- In a thermal cycler, three heated and cooled blocks stand on Peltier modules over a heat sink. This part closes the space round the modules against damp air and carries the seal above.
- Datum: centre of the middle block; z up from the sink's top face; mm.
- Blocks: at x -36, 0 and 36, each 34×70, with a flange 34×80 from z 4 to 7. They run from 4 to 99 °C.
- Below: a foam gasket 4 thick on the sink, to be squeezed to 2.8. Module leads leave under the foam.
- Above: a silicone seal, 116×80 outside, lies at z 9. The deck presses it down, and that force must reach the block flanges and the foam.
- Room: 125×110 between the deck's posts.
- Yearly number: 4,000.

The frame rests on metal at up to 99 °C and must stay flat under the seal, so it is moulded in PPS with 40% glass.

It is a shallow cover, 121 x 109 mm, with a 2 mm top and a 2 mm rim. The top lies on the block flanges at z 7 and holds the seal at z 9. The rim ends 2.8 mm above the sink, so pressing the frame home squeezes the foam by the right amount.

The blocks rise through one window of 106.6 x 70.6 mm, 0.3 mm clear all round. That leaves (80 - 70.6) / 2 = 4.7 mm of each flange end under the frame to take the deck's push.

Four ribs, 1.7 mm thick and 3 mm deep, hang beside and between the flanges. In the 2 mm gaps they have 0.15 mm a side, which centres the frame sideways without screws.

The part in build123d (millimetres):

```python
"""Clamp frame. Lies on the blocks' flanges, clamped there by the deck through the seal, and presses the gasket on the sink.

Drawn where it lies in the whole machine: the brief's datum is at (0, 63, 136) here, with the same way up.
"""

from build123d import *

DRAFT = 0.6
CHASSIS_TOP = 124
BRIDGE_T = 2
BLOCK_Y = 63
BLOCK_TOP = 152
BLOCK, FLANGE = (34, 70, 12), (80, 3)
BLOCK_BASE = BLOCK_TOP - BLOCK[2]
SINK = (156, 140, 10)
SINK_BASE = CHASSIS_TOP + BRIDGE_T
SINK_TOP = SINK_BASE + SINK[2]
CLAMP, CLAMP_TOP = (121, 109), 145
GASKET_GAP = 2.8
SEAL = (108, 72)
CUT = Mode.SUBTRACT
STACK = (0, BLOCK_Y)


def pad(size, start, end, at=(0, 0), r=0, draft=DRAFT, on=Plane.XY):
    """A block (width, length) or a post (diameter) that has its size at height start and narrows toward end."""
    with BuildPart() as block:
        with BuildSketch(Plane(on.from_local_coords((*at, start)), on.x_dir, on.z_dir * (1 if end > start else -1))):
            if not isinstance(size, tuple):
                Circle(size / 2)
            elif r:
                RectangleRounded(*size, r)
            else:
                Rectangle(*size)
        extrude(amount=abs(end - start), taper=draft)
    return block.part


def grown(size, by):
    return tuple(s + 2 * by for s in size[:2])


under, rim = BLOCK_BASE + FLANGE[1], SINK_TOP + GASKET_GAP
with BuildPart() as frame:
    add(pad(CLAMP, CLAMP_TOP, rim, STACK, 3))
    add(pad(grown(CLAMP, -2), rim, under, STACK, 1), mode=CUT)
    add([pad((1.7, FLANGE[0]), under, under - 3, (x, BLOCK_Y), draft=0) for x in (-54, -18, 18, 54)])  # ribs between and beside the zones
    add(pad((SEAL[0] - 1.4, SEAL[1] - 1.4), under, CLAMP_TOP, STACK, 0.5, 0), mode=CUT)

result = frame.part
```
